The upper face of a robot's steel pedestal, on which the arm's iron base stands. Datum: the robot's upright axis and the finished upper face; x points forward.

- The base covers 350 × 280 mm. It has holes for M16 screws on 290 × 220 mm and for 8 mm dowels at (−150, 60) and (150, −60).
- A boss under the base, 146 mm across, reaches 10 mm below the face. Screws within a 136 mm circle are tightened through it from beneath.
- Below stand mild steel uprights, to be joined for good: two 15 mm side plates, 200 mm over their outsides, from x = −130 to 125, and cross plates at x = 70 to 80 and 110 to 125.
- The base passes down 2,850 N m of tilt and 2,000 N m of torque. A runaway into the end stop on the base presses with 27 kN, 160 mm from the axis, which is 4,320 N m of torque for a moment.
- The face must be flat within 0.1 mm.
- 400 a year, used indoors.

The uprights are mild steel and the joint is permanent, so the plate is S235, laser cut and welded on. Welding pulls a plate out of flat. It is therefore cut from thicker stock and faced to 22 mm afterwards, which gives the base its 0.1 mm.

The outline follows the base at 350 × 280 mm, with 12 mm corner radii. A central hole of 152 mm leaves 3 mm all round the boss and keeps the screws beneath it within reach.

The M16 threads go right through, so the base needs no nuts that a fitter would have to hold under the plate. At full tilt each screw on the pulled side takes 2,850 / 0.22 / 2 = 6.5 kN, which is little for an M16 in 22 mm of steel. The screws stand 182 mm from the axis, so a runaway's 4,320 N m puts 4,320 / 0.182 / 4 = 5.9 kN across each. Tightened to 80 kN, each holds 80 × 0.12 = 9.6 kN by friction alone. The two 8 mm dowel holes also go through. They stand 300 mm apart in x, so a small error in either turns the base very little.

The model, in CadQuery:

```python
"""Top plate. Its underside lies on z = 0, and its finished upper face, the brief's datum, on z = 22."""

import cadquery as cq

TOP, TOP_THICK, TOP_HOLE = (350, 280), 22, 152  # faced flat after welding
BASE_BOLTS = (290, 220, 16)  # spacing in x and y, thread diameter
DOWEL, DOWEL_SPOTS = 8, [(-150, 60), (150, -60)]

plate = (
    cq.Workplane("XY")
    .box(*TOP, TOP_THICK, centered=(True, True, False))
    .edges("|Z")
    .fillet(12)
)

holes = (
    cq.Workplane("XY")
    .circle(TOP_HOLE / 2)
    .rarray(BASE_BOLTS[0], BASE_BOLTS[1], 2, 2)
    .circle(BASE_BOLTS[2] / 2)
    .extrude(TOP_THICK)
)

dowel_holes = (
    cq.Workplane("XY")
    .pushPoints(DOWEL_SPOTS)
    .circle(DOWEL / 2)
    .extrude(TOP_THICK)
)

result = plate.cut(holes).cut(dowel_holes)
```
